Design the arm that a small helicopter servo swings, and that owners replace after a crash. Measure from the end face of the servo's output shaft, downwards.

The shaft has a 20-tooth spline of module 0.15, 3.2 mm over the tips and 2.8 at the roots, down to 2.3. Below that it is plain, 3.29 mm across. The servo's tower, 7.8 mm wide, begins at 2.85 and must not be touched. An M2 x 4 screw with a 4.3 x 0.3 mm washer goes into the end face and needs 2.5 mm of thread.

The link's ball stud fits a 1.1 mm hole, 7 mm from the axis. It pushes square to the arm with 4 N for long spells and 12.6 N at stall, to either side. No play is allowed on the shaft. -10 to 50 °C, with vibration. 30,000 a year, plus spares.

Fine spline teeth inside a small socket are a job for a moulding pin, so the horn is injection moulded. PA6-GF30 is stiff, and tough enough for knocks.

The hub is 4.9 mm across, which leaves about 0.8 mm round the spline. Tips and roots have clearance, but the flanks grip. Were they parallel and line to line, the screw couldn't take up play: tooth spaces moulded only 0.005 mm too wide would let the link's hole swing by 0.005 x 7 / 1.5 = 0.023 mm, and none is allowed. So the spaces taper, from line to line at their lower end to 0.01 mm tight at the web, and the screw draws the horn home without play. Spaces 0.005 mm too wide are still 0.01 - 0.005 = 0.005 mm tight at the web; play returns only beyond 0.01. A grip of 0.01 mm widens the hub by 0.01 / (2 x tan 20°) = 0.014 mm in radius, which stretches it by 0.014 / 1.6 = 0.9%, and PA6-GF30 breaks at about 3%. The socket is 2.7 mm deep, so the hub ends 0.15 mm above the tower. Its plain mouth slips over the shaft first and guides the teeth.

The arm is 1 mm thick. Over the shaft's end it is the web that the screw clamps, and with the washer it leaves 2.7 mm of thread. The sides taper by 7° each towards the tip. Where the arm leaves the hub it is 4.3 mm wide, and stall bends it with 12.6 x 4.55 / 3.1 = 18 MPa. Beside the link's hole about 1 mm of material stays on each side.

CAD program (build123d, mm):

```python
"""Horn. z = 0 is the hub's lower end, 2.7 below the end face of the shaft, and z runs up. GEAR_Z, OUTPUT_Z and HORN_Z are heights in the servo."""

from math import acos, asin, cos, hypot, pi, radians, sin, sqrt, tan
from build123d import *

DRAFT = 0.5
MODULE = 0.15
PRESSURE_ANGLE = 20
BACKLASH = 0.01
ROOT_FILLET = 0.38  # times the module
WHEEL_FACE = {1: 0.5, 2: 0.5, 3: 0.65, 4: 0.95}
PINION_FACE = {1: 0.85, 2: 1.05, 3: 1.35, 4: 1.95}
GEAR_Z = {1: 12.2, 2: 12.9, 3: 13.6, 4: 14.45}  # undersides of the wheels in the servo's gear train; they place the shaft
GAP = 0.05
END_PLAY = 0.15
LEAD_IN = 0.1
WIDE_LEAD_IN = 0.2
OUTPUT_Z = GEAR_Z[3] + WHEEL_FACE[3] + PINION_FACE[3]
OUTPUT_L = 7.7
SPLINE_TEETH = 20
SPLINE_D = 3.2
SPLINE_MINOR = 2.8
SPLINE_L = 2.3
SPLINE_GRIP = 0.01  # how tight the socket's tooth spaces are at the web
BUSH_BORE = 3.3
HORN_Z, HORN_H, HUB_D, ARM_T = 20.6, 3.7, 4.9, 1.0
ARM_L, ARM_TAPER, TIP_R, ARM_EDGE_R = 8.7, 7, 1.1, 0.15
LINK_R, LINK_HOLE, SCREW_HOLE = 7.0, 1.1, 2.2


def disc(x, z, d):
    """A circle on the centre line."""
    with BuildSketch(Plane.XY.offset(z)) as outline:
        with Locations((x, 0)):
            Circle(d / 2)
    return outline.sketch


def mouth(x, z, d, way, size=LEAD_IN):
    """The lead-in of a hole that starts at height z and runs up (1) or down (-1)."""
    return Solid.make_cone(d / 2 + size, d / 2, size, Plane((x, 0, z), z_dir=(0, 0, way)))


def tip_d(module, teeth, shift):
    return module * (teeth + 2 + 2 * shift)


def gear_outline(module, teeth, shift, z=0.0, tip=None, root=None):
    """Involute teeth, the first on +x. Under the base circle the flank runs radially into the root's fillet."""
    alpha = radians(PRESSURE_ANGLE)
    base_r = module * teeth / 2 * cos(alpha)
    tip_r = (tip or tip_d(module, teeth, shift)) / 2
    root_r = (root or module * (teeth - 2.5 + 2 * shift)) / 2
    foot_r = max(base_r, root_r)
    start, end = (sqrt(r**2 - base_r**2) for r in (foot_r, tip_r))
    flank = [hypot(base_r, start + (end - start) * k / 4) for k in range(5)]
    fillet_r = 0 if root else min(ROOT_FILLET * module, (base_r**2 - root_r**2) / (2 * root_r))
    blend_r, blend_angle = sqrt(root_r * (root_r + 2 * fillet_r)), asin(fillet_r / (root_r + fillet_r))

    def point(r, tooth, side, further=0.0):
        roll = acos(min(base_r / r, 1))
        half = (pi / 2 + 2 * shift * tan(alpha) - BACKLASH / module) / teeth + tan(alpha) - alpha - tan(roll) + roll
        angle = 2 * pi * tooth / teeth + side * (half + further)
        return r * cos(angle), r * sin(angle)

    with BuildSketch(Plane.XY.offset(z)) as outline:
        with BuildLine(mode=Mode.PRIVATE) as tooth:
            ThreePointArc(*(point(tip_r, 0, side) for side in (-1, 0, 1)))
            ThreePointArc(point(root_r, 0, 1, blend_angle), point(root_r, 0.5, 0), point(root_r, 1, -1, blend_angle))
            for side in (-1, 1):
                for part in (flank[:3], flank[2:]):
                    ThreePointArc(*(point(r, 0, side) for r in part))
                if foot_r - blend_r > 1e-6:
                    Line(point(blend_r, 0, side), point(foot_r, 0, side))
                if fillet_r:
                    RadiusArc(point(blend_r, 0, side), point(root_r, 0, side, blend_angle), side * fillet_r)
        make_face([edge.rotate(Axis.Z, 360 * k / teeth) for k in range(teeth) for edge in tooth.edges()])
    return outline.sketch


with BuildPart() as horn:
    # Arm: its sides run from the hub to a blunt tip
    with BuildSketch(Plane.XY.offset(HORN_H)) as arm:
        x, y = HUB_D / 2 * sin(radians(ARM_TAPER)), HUB_D / 2 * cos(radians(ARM_TAPER))
        tip = y - (ARM_L - x) * tan(radians(ARM_TAPER))
        with BuildLine():
            ThreePointArc((x, y), (-HUB_D / 2, 0), (x, -y))
            Polyline((x, -y), (ARM_L, -tip), (ARM_L, tip), (x, y))
        make_face()
        fillet(arm.vertices().group_by(Axis.X)[-1], TIP_R)
    extrude(amount=ARM_T, dir=(0, 0, -1))
    fillet(horn.edges().group_by(Axis.Z)[-1], ARM_EDGE_R)
    extrude(disc(0, HORN_H - ARM_T, HUB_D), HORN_H - ARM_T, dir=(0, 0, -1), taper=DRAFT)
    with Locations((LINK_R, 0, HORN_H)):
        CounterSinkHole(LINK_HOLE / 2, LINK_HOLE / 2 + ARM_EDGE_R, counter_sink_angle=90)
    with Locations((0, 0, HORN_H)):
        Hole(SCREW_HOLE / 2)
    # Splined socket with a plain mouth and a lead-in to its teeth. Its tooth spaces taper from line to line at their lower end to SPLINE_GRIP tight at the web, and the screw draws it home
    depth = OUTPUT_Z + OUTPUT_L - HORN_Z
    plain, mouth_d, minor = depth - SPLINE_L + END_PLAY, BUSH_BORE + GAP, SPLINE_MINOR + GAP
    spaces = []
    for z in (0, depth):
        tight = SPLINE_GRIP * (z - plain) / (depth - plain)
        shift = -tight / (2 * MODULE * tan(radians(PRESSURE_ANGLE)))  # with tip and root given, it changes only the width
        spaces.append(gear_outline(MODULE, SPLINE_TEETH, shift, z, tip=SPLINE_D + GAP, root=minor))
    loft(spaces, ruled=True, mode=Mode.SUBTRACT)
    extrude(disc(0, 0, mouth_d), plain, mode=Mode.SUBTRACT)
    add(mouth(0, 0, mouth_d, 1, WIDE_LEAD_IN), mode=Mode.SUBTRACT)
    add(mouth(0, plain, SPLINE_MINOR, 1, (mouth_d - SPLINE_MINOR) / 2), mode=Mode.SUBTRACT)

result = horn.part
```
